A machine table runs on a linear rail 20 mm wide and 1,720 long, and this part gives the rail a straight seat on a welded frame that comes out slightly crooked. It stands on a hollow section 45 wide with a 5 mm wall, whose top is flat over 30; M5 screws hold the rail at 60 mm pitch, the first 20 from the left end, and reach 11 below the rail's underside. The bearing blocks are 44 wide, pass 4.6 above that underside and bring about 800 N down or 100 N up, indoors, on 25 machines a year. In front of the part a loose bench top of 2 mm sheet lies on the same hollow section, its edge 13.5 from the rail's middle; it is screwed down after the welding.

The rail needs a flat seat and a straight edge to be pushed against, and neither survives welding. So I weld on a plain bar of S235 and mill both faces afterwards, in one setting with the frame.

The bar is 22.5 mm wide: the rail's 20 and 2.5 behind it. That leaves another 2.5 of flat tube behind the bar for the weld, and 5 in front. With 2.5 of bar in front of the rail too, the bench top would come within 1 mm of it, and would ride up on a weld 2.5 wide. So the bar's front edge is flush with the rail's: the sheet lies 3.5 from it, and clears the weld by 1. Flat bar comes 20 or 25 wide, so this one is cut from plate. Along the rear edge a lip 2.5 wide stands 3 above the seat. The rail is pressed against it while its screws are tightened, and the blocks still pass 1.6 above it.

Under the seat the bar is 5 thick. With the tube's 5 mm wall that makes 10 mm of M5 thread, twice the screw's diameter, where the wall alone would give half. The 29 holes are drilled and tapped through bar and wall together, so they line up.

The model, in CadQuery:

```python
"""Rear rail pad."""

import cadquery as cq

SEAT_T, DATUM_W, DATUM_H = 5, 2.5, 3  # the rails lie on welded pads, whose seats and datum edges are milled after welding
GUIDE_20 = {"width": 20, "screw": 5, "pitch": 60}  # ISO 12090, size 20
REAR_RAIL_L = 1720


def rail_holes(guide, length):
    pitch = guide["pitch"]
    count = int((length - pitch / 2) // pitch) + 1
    return [(length - (count - 1) * pitch) / 2 + k * pitch for k in range(count)]


guide = GUIDE_20
length = REAR_RAIL_L

half = guide["width"] / 2
pad = (
    cq.Workplane("YZ")
    .polyline([
        (-half, -SEAT_T),
        (half + DATUM_W, -SEAT_T),  # flush with the rail in front, where the weld needs room beside the bench top
        (half + DATUM_W, DATUM_H),
        (half, DATUM_H),
        (half, 0),
        (-half, 0),
    ])
    .close()
    .extrude(length)
)
screws = (
    cq.Workplane("XY")
    .pushPoints([(x, 0) for x in rail_holes(guide, length)])
    .circle(guide["screw"] / 2)
    .extrude(-SEAT_T)
)

result = pad.cut(screws)
```
